Design the large gear that takes the column motor's drive into the hollow reducer of a robot arm.

The driving pinion has 24 teeth, module 2, 20 degree pressure angle, and is 18 mm wide. Its axis is 106 mm from the column's. Take the reducer sleeve's end face as zero: the pinion reaches from -2 to +16 mm. The sleeve is 92 mm across, with a 62 mm pilot standing 6 mm proud and six M6 threads, 14 deep, on a 76 mm circle. Its bore of 56 mm must stay open for cables.

The chamber round the gear is 176 mm in diameter and ends 24 mm above zero. It is filled with grease.

The column's peak torque of 1,225 N m comes through a 32.5:1 reducer, so the gear sees 38 N m, reversing, at up to 920 rpm. Play in this mesh shows at the torch: aim for 0.12 mm, half of it from your gear. We build 300 arms a year.

A 106 mm centre distance at module 2 needs 106 teeth in all, which leaves 82 for this gear. Its outside diameter is 168 mm, 4 mm clear of the chamber wall all round.

The tooth force is 38 / 0.082 = 460 N. On a 14 mm face that gives roughly 460 / (14 × 2 × 0.43) = 38 MPa at the root. Strength is no problem; wear is, because worn teeth add play. So the gear is 16MnCr5, turned, drilled and hobbed soft, then case-hardened. The 62 mm bore and the seating face are ground afterwards, since they decide how true the gear runs.

At 14 mm wide it sits inside the pinion's width with 2 mm to spare at each side, so small height errors don't shorten the contact. Each tooth is 0.06 mm thin for the backlash. The body is a plain disc with six 6.6 mm holes, and the screw heads fit under the chamber's roof.

CAD program (CadQuery, mm):

```python
"""J1 centre gear."""

import math
import cadquery as cq

MODULE = 2
WHEEL_TEETH = 82
BACKLASH = 0.06
WHEEL_T = 14
WHEEL_BORE = 62
WHEEL_PCD = 76
CLEAR = {3: 3.4, 4: 4.5, 5: 5.5, 6: 6.6, 8: 9, 10: 11, 12: 13.5}


def polar(r, angle):
    return r * math.cos(math.radians(angle)), r * math.sin(math.radians(angle))


def flank(module, teeth, backlash):
    """Radius and half angle of an involute tooth, from root to tip."""
    pitch_r, angle = module * teeth / 2, math.radians(20)
    base_r, root_r, tip_r = pitch_r * math.cos(angle), pitch_r - 1.25 * module, pitch_r + module
    involute = lambda r: math.tan(a := math.acos(min(base_r / r, 1))) - a
    half = (math.pi * module / 2 - backlash) / (2 * pitch_r) + involute(pitch_r)
    return [(r, math.degrees(half - involute(r))) for r in (root_r, pitch_r - 0.8 * module, pitch_r + 0.1 * module, tip_r)]


def gear_outline(teeth):
    """A spur gear with a tooth on +x."""
    root, low, middle, tip = flank(MODULE, teeth, BACKLASH)
    root = (root[0], root[1] + math.degrees(0.09 * MODULE / root[0]))
    at = lambda p, side, turn: polar(p[0], 360 * turn / teeth + side * p[1])
    outline = cq.Workplane("XY").moveTo(*at(root, -1, 0))
    for k in range(teeth):
        if k:
            outline = outline.lineTo(*at(root, -1, k))
        outline = (
            outline.lineTo(*at(low, -1, k))
            .threePointArc(at(middle, -1, k), at(tip, -1, k))
            .threePointArc(at(tip, 0, k), at(tip, 1, k))
            .threePointArc(at(middle, 1, k), at(low, 1, k))
            .lineTo(*at(root, 1, k))
        )
    return outline.close()


EDGE = 0.5  # chamfer on ends and shoulders

tip_r = MODULE * (WHEEL_TEETH + 2) / 2
bore_r = WHEEL_BORE / 2

# Bore and end chamfers; the outer cones run on past the tooth tips to meet at mid-width
envelope = (
    cq.Workplane("XZ")
    .polyline([
        (bore_r + EDGE, 0),
        (tip_r - EDGE, 0),
        (tip_r - EDGE + WHEEL_T / 2, WHEEL_T / 2),
        (tip_r - EDGE, WHEEL_T),
        (bore_r + EDGE, WHEEL_T),
        (bore_r, WHEEL_T - EDGE),
        (bore_r, EDGE),
    ])
    .close()
    .revolve(360, (0, 0, 0), (0, 1, 0))
)

screw_holes = (
    cq.Workplane("XY")
    .polarArray(WHEEL_PCD / 2, 0, 360, 6)
    .circle(CLEAR[6] / 2)
    .extrude(WHEEL_T)
)

wheel = gear_outline(WHEEL_TEETH).extrude(WHEEL_T).intersect(envelope).cut(screw_holes)

result = wheel
```
